- The female half of the adjustable joint between a prosthetic knee and its thigh socket.
- Datum: centre of the joint's 50 mm sphere, z toward the socket.
- Knee side: a dome of that sphere, up to z 22, with a pyramid to z 36. Its head is 16.5 mm across flats, with flanks undercut 8°. Four M8 screws must meet the flanks square, at z 31. The joint must tilt 7° each way.
- Socket side: a metal hub with its face at z 48 and a recess 20 mm wide, 3.5 mm deep. An M12 countersunk bolt comes through it; its tip ends at z 39.8. The hub must be able to turn about this part until the bolt is tight.
- Load: 205 N m, or about 6.6 kN on one screw, for 3 million steps.
- Sweat. Mass matters.
- 1,500 a year.

The screws load a thin ring at its threads at every step, and sweat gets in. Titanium grade 5 has the fatigue strength for that at little more than half the weight of steel. The part is turned; pocket and screw holes follow.

Its mouth is a spherical seat of 25 mm radius that rests on the dome. The body is 42 mm across, with a 26 mm square pocket. At 7° of tilt the pyramid's edge reaches 12.6 mm from the axis, and the pocket's wall is at 13. The pocket ends at z 37.5, above the tilted head's 36.7. That leaves 8 mm of wall at each screw, one full thread diameter. The holes lean 8° to meet the flanks square.

A 34 mm neck ends in the face at z 48. A 19.96 mm pilot, 3 mm long, centres the hub and lets it turn. The M12 thread runs through to the pocket; the bolt engages 11 mm of it.

The part in CadQuery (millimetres):

```python
"""Socket receiver."""

import math
import cadquery as cq


def tan(degrees):
    return math.tan(math.radians(degrees))


LEAD = 0.5  # lead-in of shafts and bores
PLAY = 0.04  # off the diameter of what slides
DOME_R = 25
PYRAMID = 16.5
PYRAMID_TOP = 36
UNDERCUT = 8
RECEIVER_D, RECEIVER_MOUTH, RECEIVER_TOP, RECEIVER_BEVEL = 42, 17, 42, 3.5
POCKET, POCKET_R, POCKET_TOP = 26, 5, 37.5
ALIGN_SCREW = 8
ALIGN_SCREW_Z = 31
NECK_D, NECK_TOP = 34, 48
STUD_D, STUD_TOP, SOCKET_BOLT = 20, 51, 12  # the receiver turns on its pilot until the bolt clamps it
SCREW_TIP = PYRAMID / 2 - (PYRAMID_TOP - ALIGN_SCREW_Z) * tan(UNDERCUT)


def receiver():
    """The standard female adapter: a seat for the dome, and four M8 screws square to the pyramid's faces."""
    pocket = cq.Workplane("XY").rect(POCKET, POCKET).extrude(POCKET_TOP).edges("|Z").fillet(POCKET_R)
    screw = (
        cq.Workplane(cq.Plane(origin=(SCREW_TIP, 0, ALIGN_SCREW_Z), xDir=(0, 1, 0), normal=(1, 0, -tan(UNDERCUT))))
        .circle(ALIGN_SCREW / 2)
        .extrude(RECEIVER_D)
    )
    body = (
        cq.Workplane("XY", origin=(0, 0, RECEIVER_MOUTH))
        .circle(RECEIVER_D / 2)
        .extrude(RECEIVER_TOP - RECEIVER_MOUTH)
        .faces("<Z").edges().chamfer(LEAD)
        .faces(">Z").edges().chamfer(RECEIVER_BEVEL)
        .cut(cq.Workplane("XY").sphere(DOME_R))
        .cut(pocket)
    )
    for turn in (0, 90, 180, 270):
        body = body.cut(screw.rotate((0, 0, 0), (0, 0, 1), turn))
    return body


result = (
    receiver()
    .faces(">Z").workplane()
    .circle(NECK_D / 2)
    .extrude(NECK_TOP - RECEIVER_TOP)
    .faces(">Z").edges().chamfer(LEAD)
    .faces(">Z").workplane()
    .circle((STUD_D - PLAY) / 2)
    .extrude(STUD_TOP - NECK_TOP)
    .faces(">Z").edges().chamfer(LEAD)
    .faces(">Z").workplane()
    .hole(SOCKET_BOLT)
)
```
